Between a noisy gearmotor and the output of a bedroom curtain motor sits a jaw coupling. I need its elastic element: it must pass 1.6 N m at peak in both directions, without rattle when the drive reverses, and keep gear noise from crossing.

The two steel halves face each other 6.2 mm apart. Each has three jaws, 34 degrees wide, between radii of 8 and 12 mm and 5.5 mm high. Interleaved, the six jaws leave six gaps of 26 degrees. The stubs inside the halves end short of the gap. Speed is 100 rpm, the room is dry, and the part goes in by hand. 50,000 a year.

Rattle comes from play, so the legs are a little too wide for their gaps: 27.5 degrees in 26, about 0.26 mm of squeeze at 10 mm radius. Moulding draft takes that down to roughly half at the thinner end, which still leaves no play.

There are six legs, and three carry the load in each direction. At 1.6 N m each takes 53 N over some 4 x 4.8 mm, or 2.8 MPa. TPU stands that and keeps steel from touching steel. It is injection moulded in one half of the tool against a flat plate, since every side can taper one way.

A ring joins the legs, so it is one piece to fit. The ring's outside, at 7.6 mm radius, stays clear of the jaws' inner faces, and a 9.6 mm bore leaves it thin and flexible. At 6 mm thick, the spider has 0.2 mm of end play.

CAD program (FreeCAD, mm):

```python
"""Coupling spider."""

import math

import FreeCAD as App
import Part
from FreeCAD import Vector

FINE_DRAFT = 0.6  # degrees, on the sides of legs, ring and bore
HUB_D = 24
JAWS = 3
JAW_R = 8
JAW_ANGLE = 34
COUPLING_GAP = 6.2


def rod(diameter, height, taper=0):
    """A round boss or core; taper is the draft by which it narrows on the way up."""
    radius = diameter / 2
    return Part.makeCone(radius, radius - height * math.tan(math.radians(taper)), height)


def wedge(inner, outer, angle, height, taper):
    """A radial wedge along +x, as wide as angle, with drafted flanks."""
    half = math.radians(angle / 2)
    sections = []
    for z in (0, height):
        inset = z * math.tan(math.radians(taper)) / math.cos(half)
        y_inner = inner * math.tan(half) - inset
        y_outer = outer * math.tan(half) - inset
        sections.append(Part.makePolygon([
            Vector(inner, -y_inner, z),
            Vector(outer, -y_outer, z),
            Vector(outer, y_outer, z),
            Vector(inner, y_inner, z),
            Vector(inner, -y_inner, z),
        ]))
    return Part.makeLoft(sections, True, True)


height = COUPLING_GAP - 0.2
start = 90 / JAWS
origin = Vector(0, 0, 0)
axis = Vector(0, 0, 1)

# The legs run from inside the ring out to the drafted hub diameter
envelope = rod(HUB_D, height, FINE_DRAFT)
blank = wedge(JAW_R - 2, HUB_D / 2 + 1, 180 / JAWS - JAW_ANGLE + 1.5, height, FINE_DRAFT)
legs = []
for i in range(2 * JAWS):
    leg = blank.rotated(origin, axis, start + i * 180 / JAWS)
    legs.append(envelope.common(leg))

# The ring's seam is turned into a leg, so the faces between legs stay whole
ring = rod(2 * (JAW_R - 0.4), height, FINE_DRAFT).rotated(origin, axis, start)

spider = ring.multiFuse(legs).removeSplitter()
spider = spider.cut(rod(9.6, height, -FINE_DRAFT))

result = spider
Part.show(result)
```
